- Passes a finger's push to the eject plunger of a bought tape mechanism, and looks finished from the front.
- Datum: the front plane, on the plunger's axis.
- The front wall is 2 mm thick, with a 9.8 mm hole. The mechanism's face lies 6 mm behind the datum.
- The plunger is 3 mm in diameter and ends 3 mm behind the datum. It needs 1 mm of travel, has its own return spring, and mustn't be pushed further.
- The button may not fall out forwards.
- Room behind the wall: 5.7 mm radius for the first 2 mm, then 3 mm radius, because of a flap's bearing and a spring.
- Flame class V-0, indoor use.
- 1,500 a year.

The push must end after 1 mm, so the button itself makes the stop. Its rear boss ends 5 mm behind the front plane and meets the mechanism's face after exactly that travel.

The cap is 9 mm across, with 0.4 mm all round in the hole, and sits flush. A dish 0.8 mm deep centres the finger. Behind the wall a flange of 11 mm, 1 mm thick, laps the hole by 0.6 mm and keeps the button in.

The boss is 5.2 mm across, inside the 3 mm radius left by the spring. Its plain 3.1 mm bore takes 2 mm of the plunger and slides on by hand. Crush ribs in the bore would grip the plunger, but its return spring gives way before they crush: pressing the button on could drive the plunger in by up to 3 mm before the boss meets the mechanism's face, 2 mm too far. No grip or glue is needed, since the flange and the plunger's spring hold the button between them once the front wall is on. Until then only its own weight keeps it on the plunger, so the mechanism stands front up while the button and the wall are fitted.

It is moulded in PC-ABS of class V-0. All its shapes open along the axis, so the mould needs no slides.

The part in CadQuery (millimetres):

```python
"""Eject button."""

import cadquery as cq

PLAY = 0.1  # the button slides onto the plunger
BEZEL_DEPTH = 6
BEZEL_WALL = 2
EJECT_D = 9
EJECT_PUSH = 1
PLUNGER_D = 3


def turned(*profile):
    """A profile of (radius, z), revolved about z."""
    return cq.Workplane("XZ").polyline(profile).close().revolve(360, (0, 0), (0, 1))


r, bore, dish = EJECT_D / 2, (PLUNGER_D + PLAY) / 2, 11
button = turned((0, 0), (0, -BEZEL_WALL - 1), (bore, -BEZEL_WALL - 1), (bore, EJECT_PUSH - BEZEL_DEPTH), (2.6, EJECT_PUSH - BEZEL_DEPTH),
                (2.6, -BEZEL_WALL - 1), (r + 1, -BEZEL_WALL - 1), (r + 1, -BEZEL_WALL), (r, -BEZEL_WALL), (r, 0))
button = button.cut(cq.Workplane("XY", origin=(0, 0, dish - 0.8)).sphere(dish, direct=(0, 1, 0)))

result = button
```
